Please design the pressure body of a DN100 butterfly valve for a fire main. The datum is where the pipe and stem axes cross; heights run up the stem.

- Pipe flanges: 52 mm apart, M16 bolts on 180 or 190.5 mm circles, the nearest 22.5° either side of the stem, above and below. The body hangs on these four.
- Rubber seat: sleeve 112 mm across, 40 wide; two tongues 118 across, 4 wide, starting 13 either side of centre; end lips 136 across, needing a 137 mm recess.
- Stem bushes, pressed in from above: 20 × 16 long from height -72.5, 22 × 20 from 57.5, 25 × 24 from 134.5.
- Gearbox: ISO 5211 F07 face at 162, four M8 bolts from below on 70 mm, spigot 54.9 × 2.

It holds 16 bar, 6.8 kN at each of the lower two bushes and 190 N m at the top. Stem leakage must show outside. It stands outdoors. We need 4,000 a year.

Ductile iron, sand cast, takes the pressure and bolt loads and allows ring, neck and lugs in one piece. The parting runs through the plane of the lugs, so both halves draw with 1.5 to 3° of draft. Ring and flange faces carry about 2 mm of stock for milling.

The ring is about 149 mm across, which leaves about 14.6 mm of iron outside the seat's grooves and about 4 mm at the rims of the recesses; 16 bar gives under 30 MPa of hoop stress even there. Four lugs 12 mm thick have 19 mm slots long enough for both bolt circles.

The stem bore steps down from 25 to 22.5, 22 and 20 mm, so every bush passes the bores above its own and all steps are cut in one line. The bottom is blind, with about 11 mm of iron below the drill point, and needs no seal. The top flange is 90 mm across and 12 thick, faced underneath for the bolt heads. A 5 mm groove from its recess to the rear shows a stem leak. Epoxy protects the outside; the bores are masked.

CAD program (build123d, mm):

```python
"""Body."""

from math import cos, radians, sin, tan
from build123d import *

STOCK = 2  # on the machined faces of sand castings
DRAFT = 1.5
FACE_TO_FACE = 52  # EN 558 series 20, DN100
RING_R, RING_DRAFT = 74.5, 3
BAND_D, BAND_W, RECESS_D = 112, 40, 137  # the raised band that the seat laps
TONGUE_D, TONGUE_FROM, TONGUE_W = 118, 13, 4  # two tongues of the seat lie in grooves of the band
LUG_ANGLE, LUG_R, LUG_T = 22.5, 20, 12
SLOT_W, SLOT_FROM, SLOT_TO = 19, 81, 97  # M16 bolts of EN 1092 PN16 (circle 180) and Class 150 (190.5)
NECK_D, BOSS_END, WEB_END, WEB_TOP = 32, 89, 84, 106
PAD_W, PAD_Y, PAD_END = 34, 20.5, 85  # a lettering pad on each side of the neck
FLANGE_Z, FLANGE_D, FLANGE_T, BOLT_CIRCLE, BOLT_HOLE = 162, 90, 12, 70, 9  # ISO 5211 F07
PILOT_D = 55
PILOT_DEPTH = 3
WEEP_W = 5  # a groove from the recess to the rear lets a leak at the stem out
BACK_FACE_D = 53.5  # the flange is faced from below, outside this, for the bolts
BUSH_D = 20
BUSH_Z = -72.5
BUSH_GRIP = 0.06
NECK_BUSH_D, NECK_BUSH_L, NECK_BUSH_Z, NECK_BORE = 22, 20, 57.5, 22.5
TOP_BUSH_D = 25
TOP_BUSH_Z = 134.5
BUSH_LEAD = 0.5
DRILL_SLOPE = 0.6
UP = (Align.CENTER, Align.CENTER, Align.MIN)
DOWN = (Align.CENTER, Align.CENTER, Align.MAX)


def polar(r, angle):
    return (r * cos(radians(angle)), r * sin(radians(angle)))


def slope(length, angle=DRAFT):
    return length * tan(radians(angle))


BOLTS = [polar(BOLT_CIRCLE / 2, 45 + 90 * k) for k in range(4)]
STEM_BORE = [(d, z + DRILL_SLOPE * (BUSH_LEAD - BUSH_GRIP / 2))  # each step, and where its cone begins
             for d, z in ((TOP_BUSH_D, TOP_BUSH_Z), (NECK_BORE, NECK_BUSH_Z + NECK_BUSH_L), (NECK_BUSH_D, NECK_BUSH_Z), (BUSH_D, BUSH_Z))]


def body_casting():
    """One half from the parting, mirrored."""
    half = FACE_TO_FACE / 2 + STOCK
    with BuildPart() as lugs:
        with BuildSketch(Plane.XZ) as web:
            arms = [90 * k + side * LUG_ANGLE for k in (1, 3) for side in (-1, 1)]
            for angle in arms:
                SlotCenterPoint(polar(RING_R, angle), polar(SLOT_TO, angle), 2 * LUG_R)
            with Locations((0, (WEB_TOP - WEB_END) / 2)):
                Rectangle(2 * polar(SLOT_TO, LUG_ANGLE)[1], WEB_TOP + WEB_END)
            Circle(BAND_D / 2 + 10)
            fillet([v for v in web.vertices() if abs(v.Y - WEB_TOP) < 0.01], 6)
            fillet([v for v in web.vertices() if abs(v.Y + WEB_END) < 0.01], 3)
            for angle in arms:
                SlotCenterPoint(polar((SLOT_FROM + SLOT_TO) / 2, angle), polar(SLOT_TO, angle), SLOT_W, mode=Mode.SUBTRACT)
        extrude(amount=LUG_T / 2, taper=2)
        fillet(lugs.faces().sort_by(Axis.Y)[0].edges(), 2)
    with BuildPart() as pad:
        with BuildSketch(Plane.XZ):
            with Locations((0, (PAD_END + FLANGE_Z) / 2)):
                SlotOverall(FLANGE_Z - PAD_END, PAD_W, rotation=90)
            with Locations((0, FLANGE_Z - PAD_W / 2)):
                Rectangle(PAD_W, PAD_W)
        extrude(amount=PAD_Y, taper=DRAFT)
        fillet(pad.faces().sort_by(Axis.Y)[0].edges(), 2)
    with BuildPart() as flange:
        with BuildSketch(Plane.XZ):
            with Locations((0, FLANGE_Z - FLANGE_T / 2)):
                Rectangle(FLANGE_D + 10, FLANGE_T + 2 * STOCK + 1)
        extrude(amount=FLANGE_D / 2 + 1, taper=DRAFT)
        Cylinder(FLANGE_D / 2, 2 * FLANGE_Z, align=UP, mode=Mode.INTERSECT)
    with BuildPart() as ring:
        with BuildSketch() as section:
            Polygon((0, -half), (RING_R - slope(half, RING_DRAFT), -half), (RING_R, 0), (0, 0), align=None)
            fillet(section.vertices().group_by(Axis.X)[1], 4)
        revolve(axis=Axis.Y)
    with BuildPart() as casting:
        with BuildSketch(Plane.XZ):
            with Locations((0, -BOSS_END)):
                Rectangle(2 * NECK_D, BOSS_END + WEB_TOP, align=(Align.CENTER, Align.MIN))
        extrude(amount=NECK_D, taper=DRAFT)
        Cylinder(NECK_D / 2, 2 * FLANGE_Z, mode=Mode.INTERSECT)
        fillet([e for e in casting.edges() if (e @ 0.5).Z < -RING_R and (e @ 0.5).Y < -1], 2.5)
        for part, blend in ((pad, 2), (flange, 2.5), (ring, 3), (lugs, 1.8)):
            add(part.part)
            fillet([e for e in casting.edges(Select.NEW) if (e @ 0.5).Y < -0.01], blend)
        with BuildSketch() as bore:
            band, lip, step = BAND_D / 2 - STOCK - 0.5, RECESS_D / 2 - STOCK - 0.5, BAND_W / 2 + STOCK
            Polygon((0, 0), (0, -half), (lip + 0.5, -half), (lip, -step), (band + slope(step), -step), (band, 0), align=None)
            fillet(bore.vertices().group_by(Axis.Y)[1].sort_by(Axis.X)[0], 3)
            fillet(bore.vertices().group_by(Axis.Y)[1].sort_by(Axis.X)[-1], 3)
        revolve(axis=Axis.Y, mode=Mode.SUBTRACT)
        mirror(about=Plane.XZ)
    return casting.part


with BuildPart() as body:
    add(body_casting())
    with BuildSketch():
        face = FACE_TO_FACE / 2
        Polygon((0, 0), (BAND_D / 2, 0), (BAND_D / 2, BAND_W / 2), (RECESS_D / 2, BAND_W / 2), (RECESS_D / 2, face),
                (RING_R, face), (RING_R, face + 5), (0, face + 5), align=None)
        with Locations((0, TONGUE_FROM)):
            Rectangle(TONGUE_D / 2, TONGUE_W, align=Align.MIN)
        mirror(about=Plane.XZ)
    revolve(axis=Axis.Y, mode=Mode.SUBTRACT)
    split(bisect_by=Plane.XY.offset(FLANGE_Z), keep=Keep.BOTTOM)
    with BuildSketch(Plane.XY.offset(FLANGE_Z - FLANGE_T)):
        Circle(FLANGE_D)
        Circle(BACK_FACE_D / 2, mode=Mode.SUBTRACT)
    extrude(amount=-5, mode=Mode.SUBTRACT)
    for d, z in STEM_BORE:
        with Locations((0, 0, z)):
            Cylinder(d / 2, FLANGE_Z - z, align=UP, mode=Mode.SUBTRACT)
            Cone(0, d / 2, DRILL_SLOPE * d / 2, align=DOWN, mode=Mode.SUBTRACT)
    with Locations((0, 0, FLANGE_Z)):
        Cylinder(PILOT_D / 2, PILOT_DEPTH, align=DOWN, mode=Mode.SUBTRACT)
        Box(WEEP_W, FLANGE_D, PILOT_DEPTH, align=(Align.CENTER, Align.MIN, Align.MAX), mode=Mode.SUBTRACT)
        with Locations(*BOLTS):
            Cylinder(BOLT_HOLE / 2, FLANGE_T, align=DOWN, mode=Mode.SUBTRACT)

result = body.part
```
